- Closes the rear end of a hydraulic cylinder and passes its push to two mounting ears.
- Datum: the face against which the piston stops when drawn in.
- Barrel: tube, 63 mm bore, 75 mm outside, steel. It ends 8 mm behind the datum.
- Behind the piston stand its nut, 35 mm across corners, and the rod's tail, 26 mm long in all.
- Ears: 12 mm plates, 21 mm apart, 50 mm wide, reaching to a pin 80 mm behind the datum.
- Oil enters from the side by a banjo fitting, M14 × 1.5.
- Pressure 135 bar, 42 kN, at every grip.
- It need never be opened.
- 120 a year.

An end that is never opened can be welded, which saves a thread and a seal. The base is turned from S355 bar, which welds to barrel and ears alike.

A spigot of 62.8 mm enters the barrel by 8 mm, centres it and gives the piston its stop. Behind it the edge is bevelled 3 mm deep for the ring weld. The spigot has no seal, so oil reaches the weld's root at 69 mm and pushes there with 13.5 × π/4 × 69² = 50,500 N. With the cylinder stalled at full stroke that weld sees 50,500 / (π × 72 × 3) = 74 MPa.

A pocket of 38 mm, 28 deep, takes nut and tail with 2 mm to spare, so the piston can come right down to the face. The side port opens into this pocket, 24 mm behind the datum, and the piston never covers it. A flat of 21 mm seals the banjo. The base is 42 mm long, which leaves a 14 mm floor to weld the ears to.

The model, in FreeCAD:

```python
"""Clamp base."""

import math

import FreeCAD as App
import Part
from FreeCAD import Vector

PORT, PORT_PITCH, PORT_DEPTH = 14, 1.5, 13  # ISO 9974-1 port M14 x 1.5
DOWN = Vector(0, 0, -1)


def spotfaced(at, d, depth, along=DOWN):
    # starts 1 mm outside the surface
    return Part.makeCylinder(d / 2, depth + 1, at - along, along)


def tapped(at, d, thread, along=DOWN, pitch=1.5, depth=0):
    """A thread of that length, in a hole three pitches deeper unless its depth is given."""
    depth = depth or thread + 3 * pitch
    core = d - pitch
    wall = Part.makeCylinder(d / 2, thread, at, along)
    drill = Part.makeCylinder(core / 2, depth - thread, at + along * thread, along)
    tip = Part.makeCone(core / 2, 0, core / 2 / math.tan(math.radians(59)), at + along * depth, along)
    return wall.multiFuse([drill, tip])


BASE_LENGTH = 42
BASE_SPIGOT = 8
BASE_PORT_Z = -24
POCKET_DEPTH = 28
BORE, TUBE, POCKET = 63, 75, 38


def half_section(outer, inner):
    """The section of a round piece beside the Z axis, from diameters and heights that both run upward."""
    corners = [(0, outer[0][1]), *outer, *reversed(inner)]
    points = [Vector(d / 2, 0, z) for d, z in corners]
    return Part.Face(Part.makePolygon(points + points[:1]))


outer = [
    (TUBE - 4, -BASE_LENGTH),
    (TUBE, 2 - BASE_LENGTH),
    (TUBE, -BASE_SPIGOT - 3),
    (TUBE - 6, -BASE_SPIGOT),
    (BORE - 0.2, -BASE_SPIGOT),
    (BORE - 0.2, -1),
    (BORE - 2, 0),
]
inner = [(0, -POCKET_DEPTH), (POCKET, -POCKET_DEPTH), (POCKET, 0)]
base = half_section(outer, inner).revolve(Vector(0, 0, 0), Vector(0, 0, 1), 360)

at = Vector(TUBE / 2, 0, BASE_PORT_Z)
along = Vector(-1, 0, 0)
base = base.cut(spotfaced(at, 21, 2, along))
base = base.cut(tapped(at, PORT, PORT_DEPTH + 2, along, PORT_PITCH, 20))

result = base.removeSplitter()
Part.show(result)
```
